Crates of up to 80 kg are slid onto the top of an indoor robot, so its loading surface must be flat, with nothing to catch on. The surrounding cover is 420 x 665 mm outside, with 50 mm corner radii and a 1.5 mm wall, and its rim is 5 mm above the supports. These are two lengthwise tubes, 30 mm wide and 270 mm apart between centres, with cross tubes that leave at most 180 mm free between them. From the centre of the plan, M6 threads lie at 168 mm across and 143 mm along, and M4 threads at 194/192 and 102/310 mm, all in four-fold symmetry. At the front edge a mast's foot, 160 mm wide with 12 mm rear corners, reaches back to 275 mm from the centre. The mast must stay up when the surface comes off. Yearly need: 200.

A plain plate does it, as the tubes beneath take the load. I use 5 mm 5052-H32 aluminium, which comes level with the cover's rim and weighs about a third of steel. With the whole 785 N spread over one panel of 240 x 180 mm, the stress is 785 × 180 / 8 over 240 × 5² / 6, or 18 MPa.

The outline, 414 x 659 mm with 47 mm corners, leaves 1.5 mm to the cover's inner wall. At the front a notch 161.2 mm wide runs round the mast's foot with 0.6 mm to spare and is open forward. The plate can so be lifted, slid back and taken away with the mast standing.

All twelve screws are countersunk, so crates slide over them: four M6 that hold the plate to the frame, and eight M4 near the edge that keep it down at the cover. It is laser-cut, countersunk in a jig and powder-coated matt black.

CAD program (CadQuery, mm):

```python
"""Deck."""

import cadquery as cq

LENGTH = 695
WIDTH = 450
SIDES = (-1, 1)
CORNERS = [(sx, sy) for sy in SIDES for sx in SIDES]
CLEAR = {3: 3.4, 4: 4.5, 5: 5.5, 6: 6.6, 8: 9}
FIT_GAP = 0.6
BUMPER_PROUD = 15
HALF_W = WIDTH / 2 - BUMPER_PROUD
HALF_L = LENGTH / 2 - BUMPER_PROUD
CORNER_R = 50
DECK_T = 5
DECK_RIM = 3
EDGE_SCREW_SIDE, EDGE_SCREW_END, LOAD_SCREW = (194, 192), (102, 310), (168, 143)
MAST_Y = -317
NECK_D = 42
FOOT = (160, NECK_D, 5)
FOOT_R = 12
FOOT_Y = MAST_Y + NECK_D / 2


def four(x, y):
    return [(sx * x, sy * y) for sx, sy in CORNERS]


def countersunk(part, size, points):
    """For ISO 10642 heads."""
    top = part.faces(">Z").workplane(origin=(0, 0, DECK_T))
    return top.pushPoints(points).cskHole(CLEAR[size], 2.24 * size, 90)


EDGE_SCREWS = four(*EDGE_SCREW_SIDE) + four(*EDGE_SCREW_END)


def pad(grow):
    """From the deck's front edge to the back of the mast's foot."""
    length = FOOT_Y + FOOT[1] / 2 + HALF_L - DECK_RIM + 2 * grow
    return (
        cq.Workplane("XY")
        .box(FOOT[0] + 2 * grow, length, DECK_T, centered=(True, False, False))
        .edges("|Z and >Y")
        .fillet(FOOT_R + grow)
        .translate((0, DECK_RIM - HALF_L - grow, 0))
    )


deck = (
    cq.Workplane("XY")
    .rect(2 * (HALF_W - DECK_RIM), 2 * (HALF_L - DECK_RIM))
    .extrude(DECK_T)
    .edges("|Z")
    .fillet(CORNER_R - DECK_RIM)
    .cut(pad(FIT_GAP))  # notched round the mast's foot, so that it comes off alone
)
deck = countersunk(deck, 4, EDGE_SCREWS)
deck = countersunk(deck, 6, four(*LOAD_SCREW))

result = deck
```
